The turning output of a servo motor carries the customer's arm: 140 N sideways at its face, and 0.35 N m. Depths count from that face. The arm has four M3 screws on a 20 mm circle, 3 deep, and a pilot for an 8.1 H7 bore. Two bearings of 10 mm bore and 4 wide, with inner races 11.6 across, start at 4.6 and 18.2. From behind, a screw M7 × 0.5 with a 7.47 pilot, 1.2 long, stops on the shaft's end at 21.7; its thread lies from 16.7 to 19.7. A steel ring of 38 bore and 39.6 outside ends at 2.5 and must run true; a magnet spacer rests at 4.6 inside it. Fixed coil ends come up to 3.6 between radii 12.2 and 16.7, and a fixed 24 mm hub comes up to 4.6. Yearly need: 2,000.

Ring and bearings must share one axis, so flange and shaft are a single piece of 6061-T6, with journals, spigot and screw socket turned in one chucking. The journals are 9.98 mm and slide through both races, so no fitting force crosses the balls. An 11.4 mm shoulder bears on the front race alone.

At that bearing's middle, 6.6 mm below the face, the load gives 924 N mm; on 9.98 over 8.1 mm this is 17 MPa. Between the journals the shaft is relieved to 9.8.

The M3 threads need depth just where the coils are close. A 26 mm pad, 4.25 thick, holds them blind, so no screw reaches the winding. Their 2.5 mm holes are 3.75 deep and must be finished with a flat-ended cutter, which leaves 0.5 under it; the point of a 118° drill is 0.75 long and would break through. The pad's chamfered edge dips inside the coil ends. Outside it the web is only 1.3 thick, which saves mass. The spigot is 38.04 mm, a press fit in the ring.

The model, in CadQuery:

```python
"""Rotor cap. Output flange and hollow shaft in one; z = 0 at the output face."""

from math import cos, radians, sin
import cadquery as cq

BODY_D = 39.6
COVER_T, BAND_L, RUNNING_GAP, RING_L, CAP_T = 3.2, 7.3, 0.5, 19.5, 2.5
BAND_END_AT = COVER_T + BAND_L
RING_AT = BAND_END_AT + RUNNING_GAP
CAP_AT = RING_AT + RING_L
LENGTH = CAP_AT + CAP_T
BODY_R = BODY_D / 2
EDGE, LEAD_IN = 0.1, 0.3  # broken edge at a seam; chamfer where a piece goes in
FACE_D, BEVEL_H = 35.6, 0.7
OUTPUT_PCD, OUTPUT_THREAD, OUTPUT_SINK_D, OUTPUT_ANGLE = 20, 3, 3.2, 45
BORE_D, BORE_CHAMFER = 8.1, 0.5
BORE_DEPTH = 16.4
OUTPUT_DEPTH, OUTPUT_PITCH, OUTPUT_FLOOR = 3, 0.5, 0.5
OUTPUT_DRILLED = OUTPUT_DEPTH + 1.5 * OUTPUT_PITCH
SHEETS = 75
SHEET_T = 0.2
STACK_AT = 12.6
STACK_L = SHEETS * SHEET_T
STACK_END_AT = STACK_AT + STACK_L
RING_BORE = 38
RING_PRESS = 0.04
CAGE_T = 0.8
SPIGOT_BORE, SPIGOT_AT = 35.8, STACK_END_AT + CAGE_T
PAD_D, PAD_CHAMFER, WEB_T = 26, 1.5, 1.3  # the pad that holds the threads dips inside the coil ends; outside it the cap is thinned
PAD_AT = LENGTH - OUTPUT_DRILLED - OUTPUT_FLOOR
SHAFT_D = 10
BEARING_W = 4
FLANGE_T = 0.8
REAR_FLANGE_AT = 11.6
REAR_BEARING_AT, FRONT_BEARING_AT = REAR_FLANGE_AT - FLANGE_T, SPIGOT_AT - BEARING_W
SHAFT_SHOULDER_D, SHAFT_WAIST_D, SHAFT_END_AT = 11.4, 9.8, REAR_BEARING_AT + 0.5
JOURNAL_D = SHAFT_D - 0.02  # slides through both bearings, so that no fitting force goes through the balls
PILOT_D = 7.5
PILOT_DEPTH = 1.6
HOLDER_THREAD = 7


def polar(radius, angle):
    return radius * cos(radians(angle)), radius * sin(radians(angle))


OUTPUT_HOLES = [polar(OUTPUT_PCD / 2, OUTPUT_ANGLE + 90 * k) for k in range(4)]
WAIST_FROM, WAIST_TO = REAR_BEARING_AT + BEARING_W + 0.5, FRONT_BEARING_AT - 0.5
CAP_SHAFT = [(JOURNAL_D / 2 - LEAD_IN, SHAFT_END_AT), (JOURNAL_D / 2, SHAFT_END_AT + LEAD_IN), (JOURNAL_D / 2, WAIST_FROM), (SHAFT_WAIST_D / 2, WAIST_FROM + LEAD_IN),
             (SHAFT_WAIST_D / 2, WAIST_TO - LEAD_IN), (JOURNAL_D / 2, WAIST_TO), (JOURNAL_D / 2, SPIGOT_AT), (SHAFT_SHOULDER_D / 2, SPIGOT_AT)]
CAP_HOLLOW = [(SHAFT_SHOULDER_D / 2, PAD_AT), (PAD_D / 2 - PAD_CHAMFER, PAD_AT), (PAD_D / 2, PAD_AT + PAD_CHAMFER), (PAD_D / 2, LENGTH - WEB_T),
              (SPIGOT_BORE / 2, LENGTH - WEB_T), (SPIGOT_BORE / 2, SPIGOT_AT)]
SPIGOT_R = (RING_BORE + RING_PRESS) / 2
CAP_SPIGOT = [(SPIGOT_R - LEAD_IN, SPIGOT_AT), (SPIGOT_R, SPIGOT_AT + LEAD_IN), (SPIGOT_R, CAP_AT), (BODY_R - EDGE, CAP_AT), (BODY_R, CAP_AT + EDGE)]
CAP_BEVEL = [(FACE_D / 2, LENGTH), (BODY_R, LENGTH - BEVEL_H)]
CAP_BORE = [(BORE_D / 2 + BORE_CHAMFER, LENGTH), (BORE_D / 2, LENGTH - BORE_CHAMFER), (BORE_D / 2, LENGTH - BORE_DEPTH), (HOLDER_THREAD / 2, LENGTH - BORE_DEPTH)]
CAP_SOCKET = [(PILOT_D / 2 + LEAD_IN, SHAFT_END_AT), (PILOT_D / 2, SHAFT_END_AT + LEAD_IN), (PILOT_D / 2, SHAFT_END_AT + PILOT_DEPTH),
              (HOLDER_THREAD / 2, SHAFT_END_AT + PILOT_DEPTH + (PILOT_D - HOLDER_THREAD) / 2)]

cap = (
    cq.Workplane("XZ", origin=(0, 0, -LENGTH))
    .polyline(CAP_SHAFT + CAP_HOLLOW + CAP_SPIGOT + CAP_BEVEL[::-1] + CAP_BORE + CAP_SOCKET[::-1])
    .close()
    .revolve(360, (0, 0, 0), (0, 1, 0))
    .copyWorkplane(cq.Workplane("XY"))
    .pushPoints(OUTPUT_HOLES)
    .cskHole(OUTPUT_THREAD, OUTPUT_SINK_D, 90, depth=OUTPUT_DEPTH)
    .pushPoints(OUTPUT_HOLES)
    .hole(OUTPUT_THREAD - OUTPUT_PITCH, depth=OUTPUT_DRILLED)
)

result = cap
```
